Bottles, flasks and dressing drums go into a steam steriliser in a round lift-out basket. This part is the surface they stand on.

- The basket's wall is a stainless 304 cylinder, 323.4 mm inside and 0.8 mm thick. The floor's underside lies 10 mm above the wall's lower edge, and the wall's lowest slots start at 20 mm.
- It carries about 95 N of ware, an estimate, spread over its area.
- Steam must rise through it and condensate must drain. Glassware with a base of 25 mm or more must stand steadily anywhere.
- Saturated steam to 126 °C in every cycle; monthly descaling.
- 2,000 a year.

I cut the floor as a flat disc from 1 mm stainless 304 sheet, because a laser makes the outline and all the holes in one step. The steel withstands steam and descaling, and it welds to the basket's wall.

The disc is 323.2 mm across. That leaves 0.1 mm all round: it drops in, and the gap is small enough to weld against a thin wall.

Sixty-nine holes of 12 mm, on a 30 mm square grid, pass steam and water. A 25 mm base centred on a hole still rests on a ring 6.5 mm wide. The holes stop about 21 mm from the edge, so the welds meet solid sheet.

With 95 N spread evenly and the edge free to tilt, a solid disc would see 1.24 x 95 / (π x 1²) = 37 MPa. Along a row of holes 18 mm in every 30 remain, which raises it to about 62 MPa, well below the 210 MPa at which 304 yields.

CAD program (OpenSCAD, mm):

```openscad
// Basket floor.

$fn = 96;

SHELF_HOLE = 12;
SHELF_PITCH = 30;
BASKET_D = 335;
BASKET_T = 0.8;
BASKET_FLOOR_T = 1;
WIRE_D = 5;
BASKET_R = BASKET_D / 2 - WIRE_D;
d = 2 * (BASKET_R - BASKET_T) - 0.2;
t = BASKET_FLOOR_T;

module disc() {
    linear_extrude(t)
        difference() {
            circle(d = d, $fn = 360);
            for (i = [-5:5], j = [-5:5])
                if (norm([i, j]) * SHELF_PITCH < d / 2 - 2 * SHELF_HOLE)
                    translate([i, j] * SHELF_PITCH)
                        circle(d = SHELF_HOLE);
        }
}

disc();
```
